A sealed battery makes a little surplus gas on charge. I need the moving part of its relief valve: closed at rest so that no air gets in, open somewhere between 20 and 40 kPa, closed again by itself.

It sits on a plastic tube, 9 mm outside and 5 mm high, with a 0.5 mm chamfer. A slot across the tube's top, 1.5 mm wide and 1.5 mm deep, lets gas out sideways. The tube stands in a well 12.7 mm across at its floor. A porous disc closes the well 2 mm above the tube's top and must keep the part from coming off.

Hydrogen, oxygen and acid mist; winter starts and summer heat. It is never serviced.

With no room for a spring, the rubber has to be its own. I use a plain cap that grips the tube: EPDM of about 50 Shore A, which stands acid mist and ageing.

An 8.2 mm bore on a 9 mm tube is stretched by 10%. With a 0.8 mm wall, hoop tension gives 2.1 MPa x 0.098 x 0.73 / 4.9, about 31 kPa, in the middle of the range. Stiffness varies between batches, so the opening pressure must be tested.

The skirt is 4 mm long. Less the slot and a 0.4 mm lead-in at the mouth, 2.1 mm of it seals. It ends 1 mm above the well's floor, and gas that lifts it has about 1 mm all round to escape.

The crown is 1.7 mm thick, so the cap can rise only 0.3 mm before it meets the disc. Compression moulding with the parting at the mouth keeps flash off the sealing band.

The part in build123d (millimetres):

```python
"""Valve cap."""

from build123d import *

CAP_BORE, CAP_WALL, CAP_SKIRT, CAP_CROWN = 8.2, 0.8, 4, 1.7
DOWN = (Align.CENTER, Align.CENTER, Align.MAX)

with BuildPart() as cap:
    with Locations((0, 0, CAP_CROWN)):
        Cylinder(CAP_BORE / 2 + CAP_WALL, CAP_CROWN + CAP_SKIRT, align=DOWN)
    fillet(cap.edges().sort_by(Axis.Z)[-1], 0.8)
    Cylinder(CAP_BORE / 2, CAP_SKIRT, align=DOWN, mode=Mode.SUBTRACT)
    chamfer(cap.edges().group_by(Axis.Z)[0].sort_by(SortBy.RADIUS)[0], 0.4)

result = cap.part
```
